This is the rear bearing plate of a hand-operated disconnector drive, used a few times a year indoors. Datum: the blade shaft's axis, x right and z up, and the plate's front face.

- Shafts with 19.95 mm journals turn at (0, 0), (−23, 79) and (−23, −79); a spring loads a bearing with about 0.5 kN, and a hard push on a blocked drive with 3.5 kN.
- Four pillars with 10 mm riveted tails at (19.5, ±95.8) and (−65.5, ±95.8); each tail takes blows of 1.5 kN.
- Two guide posts with 7 mm riveted tails at (0, 52) and (0, 153).
- M8 screws into stand-offs at (37, 153), (67, −122) and (−169, −74). These may be 1 mm out of place; the coupling on the blade shaft centres the drive.
- A 12 mm probe at (−36.5, 98.3) ends in a cone that loses 1 mm of diameter per mm. The cone's base rests 19 mm in front of the plate, and must stop after 18 mm.
- Another drive begins at z = 196.
- 800 a year.

With so few operations, the shafts can run directly in the plate. At 5 mm thickness the pressure is 500 / (20 × 5) = 5 MPa, and 35 MPa for a moment if the drive is blocked, so no bushes are needed. The pillars' tails bear with 1,500 / (10 × 5) = 30 MPa under a blow, which mild steel S235 takes easily.

The plate is laser cut. A laser edge is too rough for journals and rivets, so those holes are finished in a jig, which also keeps the three shafts at their true distances.

The screw holes are 10 mm for M8. The drive can thus shift 1 mm any way until its coupling has centred it, and is then tightened.

An 11 mm hole stops the probe: after 18 mm the cone's base is 1 mm from the plate, and its diameter at the plate is 12 − 1 = 11 mm. The outline reaches out to the three fixing points and stays 18 mm below the other drive. Zinc plating protects it.

CAD program (build123d, mm):

```python
"""Switch rear plate."""

import math
from build123d import *

def polar(radius, angle, about=(0, 0)):
    return (about[0] + radius * math.cos(math.radians(angle)), about[1] + radius * math.sin(math.radians(angle)))


def offset_to(spot, origin):
    return (spot[0] - origin[0], spot[1] - origin[1], *spot[2:])


ORIGIN = (0, 0)
THROW = 24
PLATE = 5
SHAFT = 20
PILLAR_END = 10
POST_END = 7
FOOT_HOLE = 10  # a drive floats on its screws until its coupling has centred it
BLADES, ISOLATOR, EARTHER = (85, 822), (62, 901), (62, 743)
HANDLE_SWING = 150
TOGGLE_AT = (HANDLE_SWING / 2 - 90, HANDLE_SWING / 2 + 90)
TOGGLE_W = 20
BUFFER_SLEEVE = 40
SWITCH_PILLARS = [polar((TOGGLE_W + BUFFER_SLEEVE) / 2, a + 65 * s, polar(THROW, a, spot))
                  for spot, start in zip((ISOLATOR, EARTHER), TOGGLE_AT) for a, s in ((start, 1), (start - HANDLE_SWING, -1))]
SWITCH_FEET = [(122, 975), (152, 700)]
STRAP_EAR = (-84, 748)
BLOCKING_POSTS = [(BLADES[0], z) for z in (874, 975)]
PROBE = polar(23.5, 125, ISOLATOR)
PROBE_SEAT = 11
SWITCH_REAR = [(-20, 1000, 8), (138, 1000, 8), (138, 730), (166, 712, 6), (166, 682, 6), (-24, 682, 4), (-102, 748, 8), (-88, 764, 8), (-44, 764, 4), (-50, 935, 10)]
PLANES = {"x": (Plane.YZ, 1), "y": (Plane.XZ, -1), "z": (Plane.XY, 1)}


def poly(*corners, origin=ORIGIN):
    """An outline through corners (u, v), or (u, v, radius) where they are rounded."""
    corners = [offset_to(c, origin) for c in corners]
    with BuildSketch() as outline:
        Polygon(*[c[:2] for c in corners], align=None)
        for corner in corners:
            if len(corner) > 2 and corner[2]:
                fillet(outline.vertices().sort_by_distance((*corner[:2], 0))[0], corner[2])
    return outline.sketch


def discs(diameter, *spots, origin=ORIGIN):
    with BuildSketch() as outline:
        with Locations(*[offset_to(s, origin) for s in spots or [origin]]):
            Circle(diameter / 2)
    return outline.sketch


def pad(axis, start, end, *outlines, less=(), mode=Mode.ADD):
    """Sketches outlines square to the axis (x: y, z; y: x, z; z: x, y) and extrudes them from start to end."""
    plane, way = PLANES[axis]
    with BuildSketch(plane.offset(way * start)) as section:
        add(outlines)
        if less:
            add(less, mode=Mode.SUBTRACT)
    extrude(section.sketch, amount=way * (end - start), dir=plane.z_dir, mode=mode)


def cut(axis, start, end, *outlines, less=()):
    pad(axis, start, end, *outlines, less=less, mode=Mode.SUBTRACT)


def switch_holes():
    return [discs(SHAFT, BLADES, ISOLATOR, EARTHER, origin=BLADES), discs(PILLAR_END, *SWITCH_PILLARS, origin=BLADES)]


with BuildPart() as plate:
    pad("y", 0, PLATE, poly(*SWITCH_REAR, origin=BLADES))
    cut("y", 0, PLATE, *switch_holes(), discs(FOOT_HOLE, *SWITCH_FEET, STRAP_EAR, origin=BLADES), discs(POST_END, *BLOCKING_POSTS, origin=BLADES))
    cut("y", 0, PLATE, discs(PROBE_SEAT, PROBE, origin=BLADES))

result = plate.part
```
